In a voltage stabilizer, a heavy wound ring lies between rubber pads on a steel shelf. A plate above it is pulled down by four M6 bolts that pass through the ring's bore. Each bolt needs a part around it that does three jobs.

- Stop the plate with its underside 72 mm above the shelf, however hard the bolt is tightened. The pads are then squeezed by about 1 mm in all.
- Keep the earthed bolt insulated from the winding, which is fed with 220 V and tested at 1,500 V.
- Keep the ring centred on the motor's axis. The bolts stand at ±30 and ±20 mm from that axis, and the wound bore has a radius of 42.5 mm. The ring's steel alone weighs about 12 kg.

All four parts go in after the ring, and must not scrape its enamel. The winding may reach 85 °C. Yearly need: 18,000.

A plain tube does all three jobs. Its length of 72 mm is the height of the plate, so the bolt pulls up against a solid column and the rubber keeps its set squeeze. Without the column, the tightening torque would decide how far the pads are crushed.

The outside diameter is 12 mm. The bolts stand 36.1 mm from the axis, so the tubes reach 42.1 mm and leave 0.4 mm to the wound bore. That is enough to slip them in, and little enough to centre the ring. The bore of 6.5 mm passes an M6 bolt and leaves a wall of 2.75 mm between bolt and winding.

Pultruded glass-fibre tube insulates, and its fibres run lengthwise, in the direction of the clamping load. It is sold as tube, so each piece is only sawn to length and deburred. The deburred ends also spare the enamel.

The part in build123d (millimetres):

```python
"""Tie sleeve."""

from build123d import *

CORE_H = 48
FORM_WALL = 2.5
RIM_H = 1.5
FACE_BUILD = 2.5
RIM_BUILD = 1.1  # the winding's wire lies in shallow grooves on the ring's rim, and stands out by this
COIL_H = CORE_H + 2 * (FORM_WALL + RIM_H + RIM_BUILD)
PAD_T, PLATE_PAD_T = 11, 2.9  # the rubber pads under and over the ring, squeezed
COIL_Z = PAD_T + COIL_H / 2
PLATE_Z = COIL_Z + CORE_H / 2 + FORM_WALL + FACE_BUILD + PLATE_PAD_T
TIE_SLEEVE = (6.5, 12)
UP = (Align.CENTER, Align.CENTER, Align.MIN)


def ring(bore, outside, height):
    with BuildPart() as part:
        Cylinder(outside / 2, height, align=UP)
        Hole(bore / 2)
    return part.part


result = ring(*TIE_SLEEVE, PLATE_Z)
```
